An upright servo motor on a bag palletizing robot needs its rear end covered, since dust and dropped tools land on it. The motor is 180 mm square; its rear face has a 46 mm opening in the middle and four M5 threads, 14 mm deep, on a 168 mm circle, one at the middle of each side. The motor's own fixing screws, with 18 mm heads, stand at its corners on a 215 mm circle and must stay within reach of a straight key from above. 200 are needed a year.

Nothing stands out of the motor's rear face, so a flat plate is enough. I cut it by laser from 3.04 mm 5052-H32 sheet and paint it. There is no bend and no drilling.

The plate is 182 across the flats, 1 mm over the motor on each side, which covers its rear edge along the flats. Its corners are cut off. On the diagonal it ends 96.4 from the middle, while the heads of the motor's fixing screws begin at 107.5 − 9 = 98.5. A key therefore passes, and the motor can be changed with its lid on.

The four 5.5 mm holes lie 84 from the middle, which leaves 4 mm of sheet outside each. M5 × 12 screws reach 9 mm into the motor.

The part in FreeCAD (millimetres):

```python
"""Motor lid."""

import math
import FreeCAD as App
import Part
from FreeCAD import Vector

CLEAR = {3: 3.4, 4: 4.5, 5: 5.5, 6: 6.6, 8: 9, 10: 11, 12: 13.5, 16: 17.5, 20: 22, 24: 25}
UP = Vector(0, 0, 1)


def polar(r, angle, about=(0, 0)):
    return about[0] + r * math.cos(math.radians(angle)), about[1] + r * math.sin(math.radians(angle))


def ring_of(r, count, first=0, about=(0, 0)):
    return [polar(r, first + k * 360 / count, about) for k in range(count)]


def turned_by(point, angle, about=(0, 0)):
    c, s = polar(1, angle)
    return about[0] + point[0] * c - point[1] * s, about[1] + point[0] * s + point[1] * c


SHEET = 3.04
HOOD_SCREWS = ring_of(84, 4, 0)


def belt(circles, grow=0):
    """Face inside a belt round eight equal (x, y, r) circles, counter-clockwise, that turns 45 degrees at each."""
    arcs = []
    for k, (x, y, r) in enumerate(circles):
        arcs.append([Vector(*polar(r + grow, 45 * (k + f), (x, y)), 0) for f in (0, 0.5, 1)])
    edges = []
    for a, b in zip(arcs, arcs[1:] + arcs[:1]):
        edges.append(Part.Arc(*a).toShape())
        edges.append(Part.LineSegment(a[2], b[0]).toShape())
    return Part.Face(Part.Wire(edges))


HOOD_OUTLINE = [(*turned_by(p, a), 12) for a in (0, 90, 180, 270) for p in ((78, 40), (40, 78))]
LID_OPENINGS = [(x, y, CLEAR[5]) for x, y in HOOD_SCREWS]
face = belt(HOOD_OUTLINE, 1)
thickness = SHEET
openings = LID_OPENINGS

part = face.extrude(UP * thickness)
for x, y, d in openings:
    part = part.cut(Part.makeCylinder(d / 2, thickness + 2, Vector(x, y, -1), UP))

result = part
Part.show(result)
```
